- Task: clamp the outer rings of a screw's thrust bearings, and centre the belt housing on the same axis.
- Datum: the bearing housing's rear face, y = 0, rearward positive.
- Two bearings, 22 mm outside, end at y -13 mm nominally. Each ring may be up to 0.25 mm narrow. Only the outer rings may be touched; their flat face ends at 21.4 mm diameter.
- The housing's bore behind them is 22.5 mm. Its M3 threads lie at ±10, ±10 mm about the axis.
- The belt housing has a 34 mm bore through a 3 mm floor that rests on y = 0.
- A lock nut 17 mm across turns on the axis from y 2 to 8.5 mm. A pulley begins at y 9 mm.
- Rearward thrust: 125 N. Screw speed: 4,500 rpm.
- 6,000 a year.

Two fits must share one axis: the housing's bore and the belt housing. A turned part gets both in a single chucking, and 6061-T6 is ample for 125 N, or 31 N at each of four screws.

The nose reaches 13.7 mm below the flange, so the flange stands 0.7 mm off the housing. If both rings are 0.25 mm narrow, 0.2 mm of gap remains and the nose still clamps. A flange that seated flush would leave the rings loose.

The nose is 20.4 mm outside, which keeps it on the outer ring's flat. Behind it a 22.46 mm pilot fits the 22.5 mm bore. The 18 mm through bore leaves 0.5 mm round the turning lock nut.

The flange is 4 mm thick and 33.96 mm across. Its rim engages 2.3 mm of the belt housing's floor, with a chamfer to lead it in. The screw holes leave 1.1 mm to the rim.

The model, in CadQuery:

```python
"""Bearing retainer. Clamps the pair's outer rings; its rim pilots the belt case.

z runs rearward, as the brief's y does; z = 0 is the flange's underside, at y 0.7 mm.
"""

import cadquery as cq

CLEAR = {2: 2.4, 2.5: 2.9, 3: 3.4}
LEAD_IN = 0.4  # chamfer on the rim's rear edge
BASE_L = 220
PAIR_W = 7
PAIR_Y = 203
REAR_T = 10
PAIR_WAY = 22.5
RETAINER_D, RETAINER_T, RETAINER_BORE, NOSE_D, NOSE_L = 34, 4, 18, 20.4, 5
RETAINER_GAP = 0.7  # under its flange, so that the nose bears on the outer rings whatever their width (ISO 492, matched rings)
RETAINER_L = BASE_L + REAR_T + RETAINER_GAP - PAIR_Y - 2 * PAIR_W
RETAINER_SCREWS = [(x, z) for x in (-10, 10) for z in (-10, 10)]


def turned(profile):
    """A body of revolution about z from (diameter, z) corners."""
    return (
        cq.Workplane("XZ")
        .polyline([(d / 2, z) for d, z in profile])
        .close()
        .revolve(360, (0, 0, 0), (0, 1, 0))
    )


RETAINER_PILOT, RETAINER_RIM = PAIR_WAY - 0.04, RETAINER_D - 0.04

nose, c = NOSE_L - RETAINER_L, LEAD_IN
retainer = (
    turned([(RETAINER_BORE, -RETAINER_L), (NOSE_D, -RETAINER_L), (NOSE_D, nose - 1), (RETAINER_PILOT, nose), (RETAINER_PILOT, 0), (RETAINER_RIM, 0),
            (RETAINER_RIM, RETAINER_T - c), (RETAINER_RIM - 2 * c, RETAINER_T), (RETAINER_BORE, RETAINER_T)])
    .faces(">Z")
    .workplane(origin=(0, 0, RETAINER_T))
    .pushPoints(RETAINER_SCREWS)
    .hole(CLEAR[3], RETAINER_T)
)

result = retainer
```
